- A dark, thin binding round the neck of a jar-shaped oven. It is there for the traditional look, and has to stay tight hot and cold.
- Datum: the jar's axis. The neck is 349 mm across, and up to 3 mm more as cast. The free band between shoulder and rim is about 35 mm high.
- It goes on from above, over a rim 355 mm across.
- Each end carries a welded lug on its outer side: hexagonal, 10 mm across flats, 5 mm long, bored for an M5 screw. The lugs need 20 mm between them for tightening.
- Springs on the screw keep the pull between 50 N cold and 180 N hot.
- Up to 200 °C, outdoors, 1,000 a year.

An open ring of 4 mm stainless 304 wire can spring over the rim and still take the screw's pull.

Passing the rim means opening the ends by about 20 mm. On a ring of 176 mm radius that bends the wire to about 53 MPa, so it springs back. The harder case is the clamp. The screw runs 7 mm outside the wire's centre, so 180 N gives 180 × 7 / 6.28 mm³ = 200 MPa of bending at the ends, plus 14 MPa of pull. That is above the roughly 150 MPa at which weld-softened 304 yields at 200 °C, so the ends may bend slightly, which is to be tested; thinner wire would bend more.

The bore is 348.6 mm, slightly under the neck, so it sits snug. The ends stand 20 mm apart. A neck 3 mm too large widens that by 9 mm, which the screw has to span.

The wire is rolled and left open. It is blackened after the lugs are welded, with the lugs masked.

The model, in CadQuery:

```python
"""Hoop."""

from math import asin, degrees
import cadquery as cq

NECK_R = 174.5
HOOP_WIRE = 4
HOOP_GAP = 20
HOOP_GRIP = 0.2
HOOP_R = NECK_R + HOOP_WIRE / 2 - HOOP_GRIP
HOOP_OPEN = degrees(asin(HOOP_GAP / 2 / HOOP_R))  # half the angle between its ends
radius = HOOP_R
rod = HOOP_WIRE
arc = 360 - 2 * HOOP_OPEN

result = (
    cq.Workplane("XZ")
    .moveTo(radius, 0)
    .circle(rod / 2)
    .revolve(arc, (0, 0, 0), (0, 1, 0))
)
```
